- Turns a wheel's steering spindle through ±90°, slowly and often in reverse.
- Driven by an 18-tooth pinion, module 0.7, 20° pressure angle, 17.85 mm from the spindle's axis.
- Spindle: 10 mm diameter, with a 3 × 3 × 8 mm parallel key seated 1.8 mm deep.
- Above and below lie bearing inner rings, 13.8 mm in outside diameter and 8.5 mm apart. The gear has to space them.
- The chamber round it has a radius of 12.9 mm.
- Torque at the spindle: 3 N m rated, 4.5 N m peak.
- Closed chamber, some dust, greased once at assembly.
- Needed: 12 a year.

The centre distance and the pinion give 2 × 17.85 / 0.7 − 18 = 33 teeth. The tip diameter is 24.5 mm, which leaves 0.65 mm to the chamber wall.

At 4.5 N m the tooth force is 4,500 / 11.55 = 390 N. With a 7.5 mm face and a form factor of 0.36 the root sees 390 / (7.5 × 0.7 × 0.36) = 206 MPa. Aluminium would have little left for shocks, so the gear is hobbed from quenched and tempered 42CrMo4 and blackened.

A hub 13.7 mm across stands 0.5 mm proud of the teeth on both sides. It touches only the inner rings and keeps the teeth off the bearings' fixed parts. The bore is 10.02 mm, a sliding fit for assembly, and a broached 3 mm keyway carries the torque.

The part in build123d (millimetres):

```python
"""Steering gear."""

import math
from build123d import *

STEER_MODULE = 0.7
STEER_GEAR = 33
GEAR_ROOM = 8.5
SMALL_BORE = 10
STEER_RING = 13.7
KEY = 3
KEYWAY = 6.4
CENTRE = [(0, 0)]


def top(z):
    return Plane.XY.offset(z)


def boss(d, height, plane, spots=CENTRE, mode=Mode.ADD):
    with BuildSketch(plane) as circles:
        with Locations(*spots):
            Circle(d / 2)
    extrude(circles.sketch, height, dir=plane.z_dir, mode=mode)


def holes(d, depth, plane, spots=CENTRE):
    boss(d, -depth, plane, spots, Mode.SUBTRACT)


def block(length, width, height, plane, spots=CENTRE, corner=0, mode=Mode.ADD):
    with BuildSketch(plane) as plan:
        with Locations(*spots):
            RectangleRounded(length, width, corner) if corner else Rectangle(length, width)
    extrude(plan.sketch, height, dir=plane.z_dir, mode=mode)


def pocket(length, width, depth, plane, spots=CENTRE, corner=0):
    block(length, width, -depth, plane, spots, corner, Mode.SUBTRACT)


def teeth(module, count, height, plane, backlash=0.06):
    """A 20 degree involute spur gear with a tooth on the plane's x axis."""
    pitch = module * count / 2
    base, root, tip = pitch * math.cos(math.radians(20)), pitch - 1.25 * module, pitch + module
    involute = lambda r: math.sqrt(max(r / base, 1) ** 2 - 1) - math.acos(min(base / r, 1))
    half = lambda r: (math.pi * module / 2 - backlash) / 2 / pitch + involute(pitch) - involute(r)
    on = lambda r, a: (r * math.cos(a), r * math.sin(a))
    foot, step, edges = max(base, root), math.tau / count, []
    for a in (k * step for k in range(count)):
        for side in (-1, 1):
            edges.append(Edge.make_three_point_arc(*(on(r, a + side * half(r)) for r in (foot, pitch, tip))))
            if foot > root:
                edges.append(Edge.make_line(on(root, a + side * half(foot)), on(foot, a + side * half(foot))))
        edges.append(Edge.make_three_point_arc(on(tip, a - half(tip)), on(tip, a), on(tip, a + half(tip))))
        edges.append(Edge.make_three_point_arc(on(root, a + half(foot)), on(root, a + step / 2), on(root, a + step - half(foot))))
    extrude(plane * Face(Wire(edges)), height, dir=plane.z_dir)


with BuildPart() as gear:
    boss(STEER_RING, GEAR_ROOM, top(0))
    teeth(STEER_MODULE, STEER_GEAR, GEAR_ROOM - 1, top(0.5))
    holes(SMALL_BORE + 0.02, GEAR_ROOM, top(GEAR_ROOM))
    pocket(KEYWAY, KEY, GEAR_ROOM, top(GEAR_ROOM), [(KEYWAY / 2, 0)])

result = gear.part
```
